In an indexing head, an ER32 collet is held by a nose cap and closed by a coned part that air pushes forward over it. That coned part is wanted here, 300 a year.

Datum: the collet's 32 mm gauge plane, with the collet closed on a 20 mm shank. Distances run rearward.
- Collet cone: 8 degrees a side, ending at 27.3 mm.
- Spindle bore: 38 mm across, from 5.2 mm in front of the datum to 56.3 mm behind it.
- A 6 mm cross pin, fixed in the spindle at 37.3 mm, is the depth stop for the shank and must also keep this part from turning.
- Push bar: 16 mm across, end face at 54 mm, with an M6 thread on the axis that is reached from the nose.
- Travel: 1 mm back to open, up to 5 mm forward.
- Thrust is 3,950 N at 0.7 MPa; cutting torque is 20 N m.
- Coolant comes through the collet and must not reach the spindle's rear bore.

The cone slides under load at every clamping, so the sleeve is turned in 16MnCr5, case-hardened and ground. It is 0.03 mm smaller than the 38 mm spindle bore, and that leaves 3 mm of wall at the 32 mm mouth.

The cone is 34 mm deep. With the sleeve fully forward the collet reaches 27.3 + 5 = 32.3 mm into it and still does not bottom. Behind it a 22 mm bore lets the 20 mm shank through to the cross pin.

The pin passes through two slots 12.5 mm long: 6 mm of pin plus 6 mm of travel, with 0.5 mm spare. They are 6.04 mm wide, so the pin slides but keys the sleeve. If it took all 20 N m, each flank would see 20,000 / (2 x 15) = 670 N.

The 8 mm floor takes the bar's thrust, and a countersunk M6 screw for the pull back. An O-ring groove behind the slots keeps coolant in the fit from the spindle's rear bore. Under the screw's head only metal seals, so this is to be tested. A second one near the mouth keeps chips from entering the fit there. Fine chips that the coolant washes through the collet can still enter by the slots, so the sleeve is to be taken out and cleaned at service.

The model, in CadQuery:

```python
"""Closing sleeve."""

from math import radians, tan
import cadquery as cq

CLEAR = {5: 5.5, 6: 6.6}
COUNTERSINK = 13.44
GLAND = 1.3
GLAND_W = 2
ER_D = 32
ER_ANGLE = 8
ER_DEPTH = 34
SLEEVE_D = 38
SLEEVE_PLAY = 0.03
SLEEVE_L = 54
SLEEVE_BORE = 22
SLEEVE_FLOOR = 46
SLEEVE_GLANDS = [(SLEEVE_D, z) for z in (3, 49)]  # O-ring grooves: the front one bars chips at the mouth, the rear one coolant from the spindle's rear bore
WAY_W = 6.04
WAY = (33, 45.5)


def widened(d, length, angle):
    """A cone's diameter, so much further along."""
    return d + 2 * length * tan(radians(angle))


SLEEVE_IN = [(CLEAR[6], SLEEVE_L), (CLEAR[6], SLEEVE_FLOOR + (COUNTERSINK - CLEAR[6]) / 2), (COUNTERSINK, SLEEVE_FLOOR), (SLEEVE_BORE, SLEEVE_FLOOR),
             (SLEEVE_BORE, ER_DEPTH), (widened(ER_D, -ER_DEPTH, ER_ANGLE), ER_DEPTH), (ER_D, 0)]

bore = (
    cq.Workplane("XZ")
    .polyline([(0, 0), (0, SLEEVE_L)] + [(d / 2, z) for d, z in SLEEVE_IN])
    .close()
    .revolve(360, (0, 0, 0), (0, 1, 0))
)

sleeve = (
    cq.Workplane("XY")
    .circle((SLEEVE_D - SLEEVE_PLAY) / 2)
    .extrude(SLEEVE_L)
    .faces("<Z").edges().chamfer(0.5)
    .faces(">Z").edges().chamfer(1)
    .cut(bore)
)

for d, z in SLEEVE_GLANDS:
    gland = (
        cq.Workplane("XY", origin=(0, 0, z))
        .circle(d / 2 + GLAND)
        .circle(d / 2 - GLAND)
        .extrude(GLAND_W)
    )
    sleeve = sleeve.cut(gland)

way = (
    cq.Workplane("ZX")
    .center(sum(WAY) / 2, 0)
    .slot2D(WAY[1] - WAY[0], WAY_W)
    .extrude(SLEEVE_D, both=True)
)

result = sleeve.cut(way)
```
